A belt drive needs tensioning by moving its reducer. Design the piece between the reducer and the lid that it stands on; the reducer's axis is the datum, and x is the direction of the belt.

The reducer is 80 mm across, with a pilot 59.96 mm across and 3 mm high, and four M6 threads on a 70 mm circle. Its shaft points down, carrying a pulley hub 36 mm across that rises to 5 mm below the reducer's face. The lid is flat and 12 mm thick, with four M5 threads on 60 mm along x and 89 mm across. It has an opening 62 mm wide for the pulley.

The belt pulls with 740 N along x. At least 4 mm of travel is wanted. A cylinder wall stands 60 mm from the axis in x, and the lid ends 56 mm from it in y. 240 a year, indoors.

The plate has to slide on the lid, hold the reducer square and then stay put against the belt.

It is milled from 6061-T6, 82 × 100 × 10 mm. At the end of its travel it is still 16.5 mm from the cylinder wall. Four slots, 5.5 mm wide, let it move 5 mm along the belt. M5 screws clamp it: at about 5 kN each and a friction of 0.15 they hold 3 kN, four times the belt's pull.

The reducer's screws come from below, and their heads must not stop the plate from sliding. So they are countersunk. A 60 mm seat, 3.5 mm deep, takes the reducer's pilot, which then carries the belt's pull instead of the screws. The 50 mm bore inside it clears the pulley's hub.

Pilot seat and slots are cut from the top in one clamping, so the reducer moves straight along the belt. The countersinks follow from below.

CAD program (FreeCAD, mm):

```python
"""Reducer plate."""

import math
import FreeCAD as App
import Part
from FreeCAD import Vector

LEAD_IN = 0.5  # chamfer of bores and spigots
CLEAR = {4: 4.5, 5: 5.5, 6: 6.6, 8: 9}
COUNTERSINK = {5: 11.2, 6: 13.44}  # ISO 10642
RECESS_H = 3.5
TENSION = 5
PLATE_L, PLATE_W, PLATE_T, PLATE_CORNER = 82, 100, 10, 4  # under the reducer
PLATE_BORE = 50
PLATE_M = 5
PLATE_SCREWS = (60, 89)
REDUCER_PILOT = 60
REDUCER_PCD = 70
REDUCER_M = 6


def polar(radius, angle, z=0):
    return Vector(radius * math.cos(math.radians(angle)), radius * math.sin(math.radians(angle)), z)


def grid(dx, dy, x=0, y=0):
    return [(x + i * dx / 2, y + j * dy / 2) for i, j in ((1, 1), (-1, 1), (-1, -1), (1, -1))]


def circle_of(pcd, angles=(45, 135, 225, 315)):
    return [polar(pcd / 2, a) for a in angles]


def rims(part, *which):
    """The circular edges of these (diameter, height) pairs, for chamfers."""
    return [e for e in part.Edges if isinstance(e.Curve, Part.Circle) and any(abs(2 * e.Curve.Radius - d) < 0.005 and abs(e.Curve.Center.z - z) < 0.005 for d, z in which)]


def bore(d, z0, z1):
    """A flat-bottomed bore between two heights, to be cut from the part."""
    return Part.makeCylinder(d / 2, z1 - z0, Vector(0, 0, z0))


def slot(x, y, length, width, height):
    """A slot along X, its length taken between the centres of its ends."""
    a, r = length / 2, width / 2
    p1, p2 = Vector(x - a, y - r, 0), Vector(x + a, y - r, 0)
    p3, p4 = Vector(x + a, y + r, 0), Vector(x - a, y + r, 0)
    wire = Part.Wire([
        Part.LineSegment(p1, p2).toShape(),
        Part.Arc(p2, Vector(x + a + r, y, 0), p3).toShape(),
        Part.LineSegment(p3, p4).toShape(),
        Part.Arc(p4, Vector(x - a - r, y, 0), p1).toShape(),
    ])
    return Part.Face(wire).extrude(Vector(0, 0, height))


plate = Part.makeBox(PLATE_L, PLATE_W, PLATE_T, Vector(-PLATE_L / 2, -PLATE_W / 2, 0))
corners = [e for e in plate.Edges if e.BoundBox.ZLength > PLATE_T / 2]
plate = plate.makeFillet(PLATE_CORNER, corners)
plate = plate.cut(bore(PLATE_BORE, 0, PLATE_T))
for x, y in grid(*PLATE_SCREWS):  # the belt is tensioned along these
    plate = plate.cut(slot(x, y, TENSION, CLEAR[PLATE_M], PLATE_T))

plate = plate.cut(bore(REDUCER_PILOT, PLATE_T - RECESS_H, PLATE_T))
plate = plate.makeChamfer(LEAD_IN, rims(plate, (REDUCER_PILOT, PLATE_T)))

hole_r = CLEAR[REDUCER_M] / 2
sink_r = COUNTERSINK[REDUCER_M] / 2
for p in circle_of(REDUCER_PCD):
    plate = plate.cut(Part.makeCylinder(hole_r, PLATE_T, p))
    plate = plate.cut(Part.makeCone(sink_r, hole_r, sink_r - hole_r, p))  # 90 degrees

result = plate.removeSplitter()
Part.show(result)
```
